- A flag on a slim stem, with a round cap at its foot: the left ear's ornament on a toy robot, and the first thing a child grabs.
- Datum: the ear's axis, x outward from the head's middle, y to the back, z up.
- It sits in a dish of 24.4 mm whose floor is at x = 45.1. The dish's rim is open from 1° to 47° behind vertical.
- Two sockets in that floor, 4.8 mm across, end at x = 42.6. They lie on the axis and at y = 2.85, z = 6.4.
- Screws of 2.3 × 8 come from inside, through 1.5 mm of plastic.
- Behind y = 21 a headband passes just inside x = 45.
- Load: 70 N outward, at y = 19, z = 28.
- Falls from a table are likely.
- 100,000 a year.

The stem decides this part. Where it leaves the cap it is about 7.3 mm wide and 5.6 mm thick. The 70 N pull bends it with 70 × 18 = 1,260 N·mm, or 33 MPa, and twists it with 70 × 14 = 980 N·mm, about 19 MPa of shear. Together that is near 50 MPa. Common ABS yields below this, so I use PC-ABS, and the margin is still small.

The stem is solid and runs on under the cap to the second screw, so the load goes straight into the ear. The price is a thick section that cools slowly. The flag is hollowed from behind to a 2.1 mm face, and the cap, 22 mm across, has the same wall.

Two 4.6 mm bosses fill the sockets and take the screws. The flag's back stays at x = 45.1, clear of the headband. A sunk panel, 0.5 mm deep, and two curved slots are decoration. Under the panel the flag's face is 1.6 mm thick.

The part in build123d (millimetres):

```python
"""Ear fin left."""

import math
from functools import cache
from build123d import *

CUT = Mode.SUBTRACT
DRAFT = 1.0
RIB_DRAFT = 0.6
LEAD_IN = 0.3
CORED_WALL = 1.3  # left under the hole of a boss
PILOT_D = 1.9
BOSS_D = 4.6
EAR_POST_X = 42.6
EAR_SCREW_RS = (0, 7)
CAP_D, CAP_X, CAP_WALL, FIN_X, FIN_WALL, FIN_BEVEL, FIN_LEAN = 22, 51.6, 2.1, (45.1, 50.7), 2.1, 0.7, 24
FIN = [(1.5, 6), (1.5, 20.2, 1.5), (11.2, 34, 1.5), (28, 34, 1.5), (29.4, 30.4, 1.5), (21.2, 21.6, 1.5), (13, 21.6, 1), (8.1, 16, 2), (9.4, 3)]  # y, z
FIN_PANEL = [(14.4, 31, 0.8), (24.2, 31, 0.8), (19.2, 23.8, 0.8), (9.4, 23.8, 0.8)]
FIN_HOLLOW = [(7.2, 24.6, 0.8), (12.4, 31.8, 0.8), (26.4, 31.8, 0.5), (26.8, 30.8, 0.5), (20.2, 23.8, 0.8), (9.4, 23.8, 0.8)]
FIN_ROOT = [(-0.8, 0.4), (0.6, 10), (7.6, 7), (0.8, -0.4)]
CAP_SLOT_R, CAP_SLOT_ANGLES, CAP_BADGE_D = 9, (36, 32), 14.6


def tan(degrees):
    return math.tan(math.radians(degrees))


def polar(r, degrees, centre=(0, 0)):
    return centre[0] + r * math.cos(math.radians(degrees)), centre[1] + r * math.sin(math.radians(degrees))


def spot(axis, u, v, w):
    """The point w along an axis; u and v are the two other coordinates in the order x, y, z."""
    return Vector({"x": (w, u, v), "y": (u, w, v), "z": (u, v, w)}[axis])


def outline(axis, corners, w, grow=0):
    """A closed outline of lines and corner arcs at w along the axis, set outward by grow (one value, or one for each side)."""
    count, points = len(corners), [Vector(c[0], c[1]) for c in corners]
    grows = grow if isinstance(grow, list) else [grow] * count
    hand = math.copysign(1, sum(points[k - 1].cross(points[k]).Z for k in range(count)))
    ways = [(points[(k + 1) % count] - points[k]).normalized() for k in range(count)]
    outs = [Vector(d.Y, -d.X) * hand for d in ways]
    arcs = []
    for k, corner in enumerate(corners):
        a, b, turn = outs[k - 1], outs[k], ways[k - 1].cross(ways[k]).Z
        p = points[k] + Vector(grows[k - 1] * b.Y - grows[k] * a.Y, grows[k] * a.X - grows[k - 1] * b.X) / turn
        if len(corner) > 2 and corner[2]:
            r = max(corner[2] + math.copysign(1, turn * hand) * (grows[k - 1] + grows[k]) / 2, 0.15)
            half = ways[k - 1].get_angle(ways[k]) / 2
            middle = p + (ways[k] - ways[k - 1]).normalized() * r * (math.hypot(1, tan(half)) - 1)
            arcs.append([p - ways[k - 1] * r * tan(half), middle, p + ways[k] * r * tan(half)])
        else:
            arcs.append([p])
    arcs, edges = [[spot(axis, p.X, p.Y, w) for p in arc] for arc in arcs], []
    for arc, following in zip(arcs, arcs[1:] + arcs[:1]):
        edges += [Edge.make_three_point_arc(*arc)] if len(arc) > 1 else []
        edges.append(Edge.make_line(arc[-1], following[0]))
    return Wire(edges)


def stack(axis, corners, *levels):
    """A solid through one outline at several levels (w, grow): drafted walls, bevels and steps."""
    return Solid.make_loft([outline(axis, corners, w, grow) for w, grow in levels], ruled=True)


def prism(axis, corners, w0, w1, draft=0, grow=0):
    """An outline drawn from w0 to w1, widening by the draft as it goes."""
    if not draft:
        return Solid.extrude(Face(outline(axis, corners, w0, grow)), spot(axis, 0, 0, w1 - w0))
    return stack(axis, corners, (w0, grow), (w1, grow + abs(w1 - w0) * tan(draft)))


def rod(axis, at, d, w0, w1, draft=0):
    """A boss, pin or hole of diameter d at w0, widening by the draft toward w1."""
    base, high = Plane(spot(axis, *at, w0), z_dir=spot(axis, 0, 0, w1 - w0)), abs(w1 - w0)
    return Solid.make_cone(d / 2, d / 2 + high * tan(draft), high, base) if draft else Solid.make_cylinder(d / 2, high, base)


def turned(axis, at, corners):
    """A solid of revolution from an outline of (radius, w, corner radius)."""
    face = Face(outline("z", corners, 0))
    base = Plane(spot(axis, *at, 0), x_dir=spot(axis, 0.6, 0.8, 0), z_dir=spot(axis, 0, 0, 1))
    return base * Solid.revolve(face.rotate(Axis.X, 90), 360, Axis.Z)


def bore(axis, at, d, mouth, floor, draft=0):
    """A hole with a lead-in at its mouth."""
    way, r = math.copysign(LEAD_IN, floor - mouth), d / 2
    return turned(axis, at, [(0, mouth - way), (r + LEAD_IN, mouth - way), (r + LEAD_IN, mouth), (r, mouth + way), (r - abs(floor - mouth) * tan(draft), floor), (0, floor)])


def pilot(axis, at, mouth, floor):
    """The cored hole for a tapping screw."""
    return bore(axis, at, PILOT_D, mouth, floor, RIB_DRAFT)


def boss(axis, at, top, foot, d=BOSS_D):
    return rod(axis, at, d, top, foot, RIB_DRAFT)


def ear_screws():
    return [polar(r, 90 - FIN_LEAN) for r in EAR_SCREW_RS]


@cache
def make_ear_fin_left():
    """The flag is hollow behind. The stem is solid and runs on under the cap to its screw"""
    (back, face), r = FIN_X, CAP_D / 2
    with BuildPart() as fin:
        add(stack("x", FIN, (back, 0), (face - FIN_BEVEL, -0.08), (face, -FIN_BEVEL)))
        add(prism("x", FIN_HOLLOW, back - 1, face - FIN_WALL, -DRAFT), mode=CUT)
        add(prism("x", FIN_PANEL, face - 0.5, face + 0.2, 30), mode=CUT)
        add(turned("x", (0, 0), [(0, back), (r, back), (r - 0.12, CAP_X, 0.7), (CAP_BADGE_D / 2 + 0.2, CAP_X), (CAP_BADGE_D / 2, CAP_X + 0.3), (0, CAP_X + 0.3)]))
        add(rod("x", (0, 0), CAP_D - 2 * CAP_WALL, back - 1, CAP_X - CAP_WALL, -DRAFT) - prism("x", FIN_ROOT, back, CAP_X, DRAFT), mode=CUT)
        add([boss("x", at, EAR_POST_X, CAP_X - 1) for at in ear_screws()])
        add([pilot("x", at, EAR_POST_X, CAP_X - CORED_WALL) for at in ear_screws()], mode=CUT)
        with BuildSketch(Plane.YZ.offset(CAP_X - 0.5)):
            for turn in (0, 180):
                SlotArc(Edge.make_circle(CAP_SLOT_R, start_angle=turn + CAP_SLOT_ANGLES[0], end_angle=turn + sum(CAP_SLOT_ANGLES)), 1.1)
        extrude(amount=1, mode=CUT)
    return fin.part


result = make_ear_fin_left()
```
